Main lengthwise member on the left of a robot vehicle's frame. Datum: x from the vehicle's middle, heights from the deck's underside.
- The rail's centre plane is 200 mm from the vehicle's centreline. An electronics box between the rails reaches 177 mm.
- End posts, 40 mm square, meet its underside at x ±670.
- Spring arms, 60 mm high, meet its outer face at x −432 and 288.
- Hatch screws, M6, from above at x −100, 250 and 600.
- Cable clips, M6, on the inner face 30 mm down, at x 0, −170 and −460.
- Load: half of a 500 kg payload, at worst midway between the spring arms, times three for kerbs: 7.35 kN.
- Outdoors, wet and salted roads.
- 120 a year.

The load gives 7.35 kN × 720 mm / 4 = 1.32 kN·m. A hatch-screw hole lies close to that spot, so the section with the hole decides.

A 60 × 40 × 3 mm box tube in S235 sees about 160 MPa there, against a yield of 235. A 40 × 40 × 3 tube would reach about 300. The 60 mm height also matches the spring arms, so they join over their full depth.

The tube is sawn square to 1380 mm, which covers both end posts. A closed section resists the twist from the spring arms, and S235 welds without preheating.

The M6 points are 9 mm holes countersunk to 11.5 for rivet nuts, because a 3 mm wall is too thin for a lasting thread. The countersink keeps the nuts' heads flush under the hatch. They are set after coating.

The model, in CadQuery:

```python
"""Left rail. It lies along z, which is the brief's x and points to the vehicle's rear.
y points up from the tube's middle, 30 mm below the deck's underside; x points to the vehicle's centreline."""

import cadquery as cq

TUBE, RAIL_H, WALL, TUBE_R = 40, 60, 3, 4
HATCH_SCREW_X = (-100, 250, 600)
END_X = 670
RAIL_L = 2 * END_X + TUBE
CLIP_X = (0, -170, -460)
RIVET_NUT = (9, 11.5)  # hole, sunk head


def box_tube(width, height, length, wall=WALL):
    bore = (
        cq.Workplane("XY")
        .box(width - 2 * wall, height - 2 * wall, length)
        .edges("|Z")
        .fillet(TUBE_R - wall)
    )
    return cq.Workplane("XY").box(width, height, length).edges("|Z").fillet(TUBE_R).cut(bore)


top = cq.Workplane("ZX", origin=(0, RAIL_H / 2, 0))
inside = cq.Workplane("YZ", origin=(TUBE / 2, 0, 0))

result = (
    box_tube(TUBE, RAIL_H, RAIL_L)
    .copyWorkplane(top)
    .pushPoints([(x, 0) for x in HATCH_SCREW_X])
    .cskHole(*RIVET_NUT, 90, depth=WALL)
    .copyWorkplane(inside)
    .pushPoints([(0, x) for x in CLIP_X])
    .cskHole(*RIVET_NUT, 90, depth=WALL)
)
```
